The work drive of a grinding machine has three belt speeds. This is the driven pulley, on the input shaft of a worm gear. Distances run outward from a shoulder on that shaft.

- Shaft: 16 mm in diameter for 47 mm, with a 5 x 5 x 25 mm key centred at 24, then an M12 thread. The shoulder is 20 mm in diameter.
- Motor pulley: SPZ grooves with pitch diameters of 160, 140 and 120 mm, at 8, 24 and 40. Its shaft is parallel, 681 mm away, and can be shifted 14 mm.
- The shaft must turn at 2, 1.4 and 1 times motor speed. One belt serves all three.
- The motor gives 6 N m at 1,750 rpm.
- A guard leaves a radius of 73 mm round the shaft.
- 40 a year, in a dry belt space.

The ratios fix the steps: 160 / 2 = 80, 140 / 1.4 = 100 and 120 mm. Each pair adds up to 240 mm, so one belt fits all three. The belt length differs by only about 2.4 mm between the outer steps, which the motor's adjustment takes up.

The steps are 16 mm wide, in line with the motor's grooves, with the smallest next to the shoulder. The grooves are 11 mm deep, at the standard's 38 degrees on the 120 and 100 mm steps and 34 on the 80 mm step. At 38 degrees that last groove would be 4 degrees too open: the belt narrows its angle as it bends, so it would bear on its lower edges only, and grip less and wear faster. At 34 degrees, and 8.5 mm wide at the pitch diameter like the others, it is 9.7 mm wide at the rim and 3.0 mm at the root. The largest rim is 124 mm across and clears the guard by 11 mm.

At 48 mm the pulley is 1 mm longer than its seat, so a washer and nut on the M12 thread clamp it against the shoulder and no set screw is needed. The key carries the torque. Steps, grooves and bore are turned from iron bar in one chucking, so they run true to each other. The keyway is broached.

CAD program (CadQuery, mm):

```python
"""Worm pulley. z = 0 is its outer end, under the washer; the shaft's shoulder is at z = 48."""

from math import radians, tan
import cadquery as cq

WORK_STEP = 16
WORM_STEPS = (120, 100, 80)
KEYS = {16: (5, 5, 3), 20: (6, 6, 3.5), 25: (8, 7, 4), 28: (8, 7, 4), 45: (8, 7, 4)}  # DIN 6885: width, height, depth in the shaft
KEY_PLAY = 0.3
BELTS = {"SPZ": (8.5, 2, 11), "SPA": (11, 2.75, 13.75)}  # pitch width, rim over the pitch line, groove depth


def keyed_bore(d, length):
    width, height, depth = KEYS[d]
    keyway = cq.Workplane("XY").box(
        d / 2 + height - depth + KEY_PLAY, width, length, centered=(False, True, False)
    )
    return cq.Workplane("XY").circle(d / 2).extrude(length).union(keyway)


def vee_groove(belt, angle):
    """A pulley's groove: half its width at the rim and at the root, and its depth."""
    width, over, depth = BELTS[belt]
    return width / 2 + over * tan(radians(angle / 2)), width / 2 - (depth - over) * tan(radians(angle / 2)), depth


belt = "SPZ"
diameters = WORM_STEPS
step = WORK_STEP
bore = 16

over = BELTS[belt][1]
rim = []
for k, d in enumerate(diameters):
    top, foot, depth = vee_groove(belt, 34 if d <= 80 else 38)  # an SPZ belt narrows its angle on a small step
    r, z = d / 2 + over, (k + 0.5) * step
    rim += [(r, k * step), (r, z - top), (r - depth, z - foot), (r - depth, z + foot), (r, z + top), (r, (k + 1) * step)]

pulley = (
    cq.Workplane("XZ")
    .polyline([(0, 0), *rim, (0, len(diameters) * step)])
    .close()
    .revolve(360, (0, 0), (0, 1))
    .cut(keyed_bore(bore, len(diameters) * step))
)

result = pulley
```
